A cutting machine's bed is a rectangular frame that slides out toward the operator. This part is the frame's rear crossbar.

- Two side bars, 30 wide and 45 high, end against its front face. Their outer sides are 1530 apart, and all tops and undersides are flush.
- Fixed guides leave 1533 between them.
- A strip that holds the rear ends of the slats is joined along its front face.
- Load: 340 N spread along it, half of the sheet, slats and grid. Partly drawn out, the bed rests only on two runners, 1460 apart inside. Sag should stay under 2 mm.
- Pushed in, its rear face meets a fixed stop.
- Smoke and hot crumbs; painted.
- We build 300 beds a year.

A straight bar with flush faces is best bought as tube: 30 x 45 x 2 box section in S235, sawn to 1530. The height of 45 matches the side bars. The length covers their ends and leaves 1.5 to each guide.

With the bed partly drawn out, the bar spans 1460. Its second moment, with the corners rounded, is about 75,000 mm⁴, so 340 N makes it sag 5 x 340 x 1460³ / (384 x 206,000 x 75,000) = 0.9 mm, under half of what is allowed. The stress is 62,000 / 3,340 = 19 N/mm², so stiffness decides here, not strength.

The closed section also resists the twist from the slats, which load only its front face. The flat rear face meets the stop without any added piece. There are no holes; the bar is welded into the frame and powder-coated with it.

The part in build123d (millimetres):

```python
"""Bed back."""

from build123d import *

X = Vector(1, 0, 0)
Y = Vector(0, 1, 0)
CUT = Mode.SUBTRACT
SHEET = 2
SILL_Z = 590
SEAM_Z = 635
BED_X = 765
BED_BAR = 30
BED_H = SEAM_Z - SILL_Z


def square_to(axis, level):
    """The sketch plane at that level of an axis: (y, z) on X, (x, z) on Y, (x, y) on Z."""
    return Plane.YZ.offset(level) if axis == X else Plane.XZ.offset(-level) if axis == Y else Plane.XY.offset(level)


def corners(w, h=None, x=0, y=0):
    return [(x + u * w / 2, y + v * (h or w) / 2) for u, v in ((-1, -1), (1, -1), (1, 1), (-1, 1))]


def prism(axis, outline, start, end, radius=0, mode=Mode.ADD):
    """Sketches an outline, rounds its corners and extrudes it along an axis."""
    with BuildSketch(square_to(axis, start)) as profile:
        Polygon(*outline, align=None)
        if radius:
            fillet(profile.vertices(), radius)
    extrude(profile.sketch, end - start, dir=axis, mode=mode)


def box_tube(axis, w, h, wall, start, end):
    prism(axis, corners(w, h), start, end, 1.5 * wall)
    prism(axis, corners(w - 2 * wall, h - 2 * wall), start, end, 0.5 * wall, CUT)


with BuildPart() as bar:
    box_tube(X, BED_BAR, BED_H, SHEET, -BED_X, BED_X)

result = bar.part
```
